The friction ring of a motor's holding brake is to be designed, 3,000 a year. Six springs squeeze it between a fixed steel plate and a steel armature with 630 N in all. It must hold 12 N m on its two faces, assuming a friction of 0.28; at higher friction it may see 15.5 N m.

Its carrier is a stainless disc, 79 mm across and 2 mm thick, with eight 6 mm holes on a 68 mm circle. With the brake open, plate and armature stand 5.25 mm apart, and 0.25 mm of that must be free gap. The plate's bore is 54 mm. Three posts between the plates leave a free circle of 84 mm.

The brake closes after the motor has been slowed, so it holds and seldom slips. When open, the ring turns at up to 3,000 rpm, at about 105 °C.

Holding 12 N m with 630 N on two faces needs a mean radius of 34 mm at a friction of 0.28. A ring from 58 to 82 mm has 35 mm and gives 12.3 N m. It clears the posts by 1 mm and lies fully on the plate. Each face has 2,640 mm², so the pressure is only 0.24 MPa.

Two glued rings would add two glue lines to the air gap. Instead the bakelite compound is pressed and cured round the disc in one piece. It closes over the rim by 1.5 mm and fills the eight holes. At 15.5 N m these plugs see about 1 MPa of shear if the bond fails.

Both faces are then turned to 5.0 mm overall, 1.5 mm on each side of the disc. One machined size thus sets the gap. The margin on torque is small, so the friction must be measured.

The part in CadQuery (millimetres):

```python
"""Brake lining. Moulded round the disc's rim and through its holes, then faced on both sides: one size, and no glue line, counts in the air gap."""

import cadquery as cq

DISC_D, CARRIER_D, CARRIER_T, LINING_BORE, LINING_T, KEYING_HOLE, KEYING_PCD = 82, 79, 2, 58, 1.5, 6, 68

brake_disc = (
    cq.Workplane("XY")
    .circle(CARRIER_D / 2)
    .polarArray(KEYING_PCD / 2, 0, 360, 8)
    .circle(KEYING_HOLE / 2)
    .extrude(CARRIER_T)
)

thickness = LINING_T

lining = (
    cq.Workplane("XY")
    .workplane(offset=-thickness)
    .circle(DISC_D / 2)
    .circle(LINING_BORE / 2)
    .extrude(CARRIER_T + 2 * thickness)
    .cut(brake_disc)
)

result = lining
```
